Two a year, please: the upper half of the clamp that holds a sealed electronics tube on its saddles.

From the tube's axis: the tube has a turned seat 226 mm across and 31 wide. A 5 mm solid rubber liner lies on it and should be squeezed by 0.5 mm. The saddle below is 30 thick, its flat top is 78.5 under the axis, and it takes an M8 screw from above at 138 mm to each side. Frame members stand at 184 to each side. The tube goes in and out from above.

The tube and its contents weigh 37 kg. At 5 g, shared by two clamps, each must hold down 0.9 kN. The place floods with sea water.

It must pull a round tube down evenly and come away upward, so it is a half hoop with two feet, made from one strip of 5 mm stainless steel 316. The strip is laser-cut, folded at the feet and rolled between them. The screw holes are drilled afterwards in a jig, so bending can't shift them.

The inside radius is 113 + 5 - 0.5 = 117.5 mm, which gives the liner its squeeze. The strip is 30 mm wide, as the saddle is.

The feet stand 2 mm clear of the saddle. If they touched it, the screws would clamp foot to saddle and leave the tube loose.

The snatch puts 0.45 kN on each foot, 18 mm from the leg's middle: 8.1 N·m on 125 mm³, or 65 MPa, before the liner's squeeze is counted. That squeeze sets the liner's width: under a liner as wide as the strip, 60 Shore rubber (about 4 MPa) squeezed by a tenth presses with at least 0.4 MPa × 30 × 226 mm² = 2.7 kN, which adds 195 MPa and makes 260, where 316 yields at about 205. Glue and friction keep the rubber from spreading, and make it several times worse. So the liner's designer is asked for two strips of that rubber, each 5 mm wide and 5 mm thick, one along each edge of the strap: about 0.5 MPa on 10 × 226 mm² is 1.1 kN, and the feet then see 81 + 65 = 146 MPa. The strap is drawn to suit them: its inside radius allows for their thickness and squeeze. It mustn't be fitted over a full-width liner. The screws are drawn only until the feet stand 2 mm clear, and not to an M8's full torque. The feet end at 150 mm, well inside the frame members.

The model, in CadQuery:

```python
"""Housing strap. Its feet stand clear of the saddle, so all of the screws' force goes onto the tube.

The origin is on the tube's axis, midway across the strip; y is up, and z runs along the tube.
"""

import cadquery as cq

AXIS_Z, KEEL_DEPTH = 404.5, 345
SOLE_Z = AXIS_Z - KEEL_DEPTH
SOLE_T = 15
FACE_Z = SOLE_Z + SOLE_T + 1
SOUNDER_H = 200
DECK_Z, DECK_T = FACE_Z + SOUNDER_H, 12
DECK_TOP = DECK_Z + DECK_T
SHIM_T = 2.5
MEMBER_T = 6
MEMBER_Z = DECK_TOP + SHIM_T
FOOT_Z = MEMBER_Z + MEMBER_T
HOUSING_Z = AXIS_Z + 45
SADDLE_T = 30
SADDLE_H = 75
SEAT_D = 226
STRAP_T = 5
STRAP_BEND = 6.5
STRAP_SCREW_Y = 138
STRAP_HALF = 150
STRAP_GAP = 2
LINER_T = 5  # two strips of solid rubber, each 5 wide, one along each edge; a full-width liner would bend the feet
SQUEEZE = 0.5
CLEAR = {3: 3.2, 4: 4.5, 5: 5.5, 6: 6.6, 8: 9, 10: 11, 12: 13}
SIDES = (1, -1)

SADDLE_TOP = FOOT_Z + SADDLE_H - HOUSING_Z
STRAP_R = SEAT_D / 2 + LINER_T - SQUEEZE
STRAP_OUTER_R = STRAP_R + STRAP_T
FOOT_BOTTOM = SADDLE_TOP + STRAP_GAP
FOOT_TOP = FOOT_BOTTOM + STRAP_T

arch = (
    cq.Workplane("XY", origin=(0, 0, -SADDLE_T / 2))
    .moveTo(STRAP_R, 0)
    .threePointArc((0, STRAP_R), (-STRAP_R, 0))
    .lineTo(-STRAP_OUTER_R, 0)
    .threePointArc((0, STRAP_OUTER_R), (STRAP_OUTER_R, 0))
    .close()
    .extrude(SADDLE_T)
)

leg = (
    cq.Workplane("XY", origin=(0, 0, -SADDLE_T / 2))
    .polyline([
        (STRAP_R, 0),
        (STRAP_R, FOOT_BOTTOM),
        (STRAP_HALF, FOOT_BOTTOM),
        (STRAP_HALF, FOOT_TOP),
        (STRAP_OUTER_R, FOOT_TOP),
        (STRAP_OUTER_R, 0),
    ])
    .close()
    .extrude(SADDLE_T)
    .edges(cq.selectors.NearestToPointSelector((STRAP_OUTER_R, FOOT_TOP, 0)))
    .fillet(STRAP_BEND)
    .edges(cq.selectors.NearestToPointSelector((STRAP_R, FOOT_BOTTOM, 0)))
    .fillet(STRAP_BEND + STRAP_T)
)

screw_holes = (
    cq.Workplane("XZ", origin=(0, FOOT_TOP, 0))
    .pushPoints([(side * STRAP_SCREW_Y, 0) for side in SIDES])
    .circle(CLEAR[8] / 2)
    .extrude(STRAP_T)
)

result = arch.union(leg).union(leg.mirror("YZ")).cut(screw_holes)
```
